- Covers the hot window of a benchtop vacuum oven, and swings open alone for viewing, by 110 degrees or more.
- Datum: centre of the inner door's front face. The hinge axis is 264.1 mm right and 6.7 mm forward.
- Hinge leaves: M6 bolts 16 mm from the axis, at heights of ±114 and ±152 mm. The bolt heads meet once the leaves have turned 143 degrees from lying in one plane.
- A flat liner, 516 by 473 mm, closes the back, its front 5 mm forward. It has 4 mm screw holes at −200, 0 and 200 mm across, ±230 mm high.
- Inside goes a glass-wool slab, 464 by 440 by 20 mm.
- Handle: M4 screws 128 mm apart, 200 mm left. Opening takes 26 N there.
- Room: 482 mm between the fascias above and below, which stand 33 mm forward; the cabinet is 520 mm wide.
- 300 a year.

This is a cover, not a pressure part, so 1.2 mm 304 sheet will do, laser-cut and folded into a shallow box that needs no paint.

A depth of 24 mm leaves 21.6 mm between the front skin and the lips at the back, enough for the 20 mm slab. It also keeps the front 4 mm behind the fascias. The height of 475 mm leaves 3.5 mm of air at top and bottom.

The sides slope at 45 degrees, and the hinges sit on the right one. With square sides the bolt heads would stop the door at 143 degrees. The slope adds its 45, so the door swings to 188 degrees and lies back out of the way.

Lips 13 mm wide along top and bottom take the liner's screws in 2.7 mm pilot holes, so the box closes without welding and can be opened again. Small wings at top and bottom close the ends of the slopes.

The model, in build123d:

```python
"""Outer door. The brief's datum lies at x = -35; x runs to the back, y to the user's left, z up."""

from math import radians, tan
from build123d import *

WIDTH = 520
SKIN = 1.2
SIDE = WIDTH / 2
CLEAR = 4.8
SMALL_PILOT = 2.7
M6_CLEAR = 6.6
DOOR_H = 475
OUTER_X = -64
OUTER_T = 24
LINER_SCREWS, HANDLE_Y, HANDLE_SPAN = (200, DOOR_H - 15, 3, 2), 200, 128
KNUCKLE_R = 4.1
BOLT_X = 16
BOLT_SPAN = 38
INNER_HINGE_Z, OUTER_HINGE_Z = (-200, 200), (-133, 133)
INNER_PIN = (-4, -SIDE - KNUCKLE_R)
OUTER_PIN = (OUTER_X + OUTER_T - KNUCKLE_R * tan(radians(22.5)), -SIDE - KNUCKLE_R)


def front(x, y=0, z=0):
    """A place that faces the user, with its own y upward."""
    return Plane((x, y, z), (0, -1, 0), (-1, 0, 0)).location


def rear(x, y=0, z=0):
    """A place that faces the back, with its own y upward."""
    return Plane((x, y, z), (0, 1, 0), (1, 0, 0)).location


LEAVES = [Pos(*INNER_PIN, z) * turn for turn in (Rot(), Rot(0, 180, 0)) for z in INNER_HINGE_Z]
LEAVES += [Pos(*OUTER_PIN, z) * turn for turn in (Rot(), Rot(0, 180, 45)) for z in OUTER_HINGE_Z]
LEAF_SEATS = [leaf * Pos(BOLT_X, KNUCKLE_R) * Rot(90, 0, 0) for leaf in LEAVES]
HINGE_BOLTS = [seat * p for seat in LEAF_SEATS for p in GridLocations(0, BOLT_SPAN, 1, 2)]


def folded(t, *corners, radius=None):
    """Section of folded sheet, which lies to the left of a line through the corners; inside radius t unless given."""
    radius = radius or t
    with BuildSketch() as section:
        with BuildLine():
            Polyline(*corners)
            offset(amount=t, side=Side.LEFT, kind=Kind.INTERSECTION)
        make_face()
        for before, corner, after in zip(corners, map(Vector, corners[1:]), corners[2:]):
            left = (corner - before).cross(Vector(after) - corner).Z > 0
            near, far = section.vertices().sort_by_distance(corner)[:2]
            fillet(near, radius + t if left else radius)
            fillet(section.vertices().sort_by_distance(far)[0], radius if left else radius + t)
    return section.sketch


def channel(t, width, depth, lip=0):
    """A U section that stands on the origin, with lips turned inward if wanted."""
    half = [(width / 2, 0), (width / 2, depth)] + [(width / 2 - lip, depth)] * bool(lip)
    return folded(t, *[(-x, y) for x, y in reversed(half)], *half)


back, flat = OUTER_X + OUTER_T, SIDE - OUTER_T
fold = flat - 2 * SKIN * tan(radians(22.5))
with BuildPart() as p:
    with BuildSketch():
        add(folded(SKIN, (back, SIDE), (OUTER_X, flat), (OUTER_X, -flat), (back, -SIDE)))
    extrude(amount=DOOR_H / 2 - 2 * SKIN, both=True)
    with BuildSketch(Plane((OUTER_X, 0, 0), (0, 0, 1), (0, 1, 0))):  # lips for the liner
        add(channel(SKIN, DOOR_H, OUTER_T, lip=13))
    extrude(amount=fold, both=True)
    with BuildSketch(Plane.XY.offset(-DOOR_H / 2), Plane.XY.offset(DOOR_H / 2 - SKIN)):  # wings close the chamfers
        near, far, wing = OUTER_X + 3 * SKIN, back - 3 * SKIN, SIDE - 3 * SKIN
        Polygon((near, flat + 3 * SKIN), (near, -flat - 3 * SKIN), (far, -wing), (far, wing), align=None)
    extrude(amount=SKIN)
    with Locations(HINGE_BOLTS[12:]):
        Hole(M6_CLEAR / 2, 5)
    with Locations(front(OUTER_X, HANDLE_Y)), GridLocations(0, HANDLE_SPAN, 1, 2):
        Hole(CLEAR / 2, 5)
    with Locations(rear(back)), GridLocations(*LINER_SCREWS):
        Hole(SMALL_PILOT / 2, 5)

result = p.part
```
